Two of these on each valve, 10,000 a year, clamp and seal a soft fluoropolymer tube, 3.18 ± 0.05 mm outside, by hand and without tools. Each screws onto a PFA arm with a 3/8-24 UNF thread that runs 10.6 mm back from the arm's end face. In that face is a 40° conical seat, 5.8 mm wide at 0.3 mm depth and 3.5 mm wide at 3.5 mm depth, with its mouth chamfered out to 6.4 mm; the tube runs through it into a socket. The joint must hold 3.45 bar of acid at up to 121 °C plus a 5 N tug, and must not crush the tube shut. The valve's barrel stands 16.7 mm behind the arm's end, and a handle passes 13.5 mm above the arm's axis.

Sealing and gripping can be one action if the nut carries its own ferrule, which also saves a loose piece. The ferrule stands 3.5 mm from the end wall, bored 3.35 mm for the tube. Its nose is 4.35 mm outside with a 0.5 mm wall, thin enough to close. It widens at 13° per side, less than the seat's 20°, so the nose touches first.

Contact comes 1.2 mm before the end wall lands on the arm. The last full turn closes the seat round the nose by 0.385 mm in radius, against a 0.085 mm gap to the tube. The wall then stops the nut, which limits the crush. The grip, and the bore left in the tube, are still to be tested.

PFA bears the acid and can be moulded. An unscrewing core forms the thread and ferrule, while 36 ribs, 0.4 mm high, hold the nut in the cavity and later give the fingers grip.

The model, in build123d:

```python
"""Tube nut. Tightening drives the ferrule into its seat, which closes the thin nose on the tube."""

from math import radians, tan
from build123d import *

DRAFT = 0.6  # degrees, on moulded faces
EDGE = 0.3
TUBE_D = 3.35  # sliding fit for 1/8 in (3.18 +-0.05 mm) OD fluoropolymer tube
THREAD_D = 9.525
NUT_D, NUT_L = 12.8, 13.5
CROWN_H, CROWN_D = 0.7, 4.5  # the end wall rises to a flat round the tube hole
RIBS, RIB_H, RIB_ROOT, RIB_ANGLE = 36, 0.4, 0.95, 52
END_WALL, ROOT_FILLET = 2.5, 0.3
FERRULE_L, FERRULE_TIP_D, FERRULE_ANGLE = 3.5, 4.35, 13  # moulded on the end wall


def rise(length, angle=DRAFT):
    return length * tan(radians(angle))


RIB_L, NUT_DEPTH = NUT_L - CROWN_H, NUT_L - END_WALL
FERRULE_Z = NUT_DEPTH - FERRULE_L
UPWARD = (Align.CENTER, Align.CENTER, Align.MIN)


def nut_outside():
    """The ribbed cap with its tube hole, its mouth on z = 0."""
    core_r = NUT_D / 2 - RIB_H
    with BuildPart() as cap:
        with BuildSketch():
            RegularPolygon(core_r, RIBS, major_radius=False, rotation=180 / RIBS)
            with PolarLocations(core_r + RIB_H / 2, RIBS):
                Trapezoid(RIB_ROOT, RIB_H, RIB_ANGLE, rotation=-90)
        extrude(amount=RIB_L, taper=DRAFT)
        with Locations((0, 0, RIB_L)):
            Cone(core_r - EDGE, CROWN_D / 2, CROWN_H, align=UPWARD)
        with Locations((0, 0, NUT_L)):
            CounterSinkHole(TUBE_D / 2, TUBE_D / 2 + EDGE, counter_sink_angle=90)
    return cap.part


def nut_room():
    """The threaded room in the nut, round the ferrule."""
    with BuildPart() as room:
        with BuildSketch(Plane.XZ) as profile:
            Polygon((0, 0), (THREAD_D / 2 + EDGE, 0), (THREAD_D / 2, EDGE), (THREAD_D / 2, NUT_DEPTH),
                    (FERRULE_TIP_D / 2 + rise(FERRULE_L, FERRULE_ANGLE), NUT_DEPTH), (FERRULE_TIP_D / 2, FERRULE_Z),
                    (0, FERRULE_Z), align=None)
            fillet(profile.vertices().group_by(Axis.Y)[-1], ROOT_FILLET)
        revolve(axis=Axis.Z)
    return room.part


cap, room = nut_outside(), nut_room()
with BuildPart() as nut:
    add(cap)
    add(room, mode=Mode.SUBTRACT)

result = nut.part
```
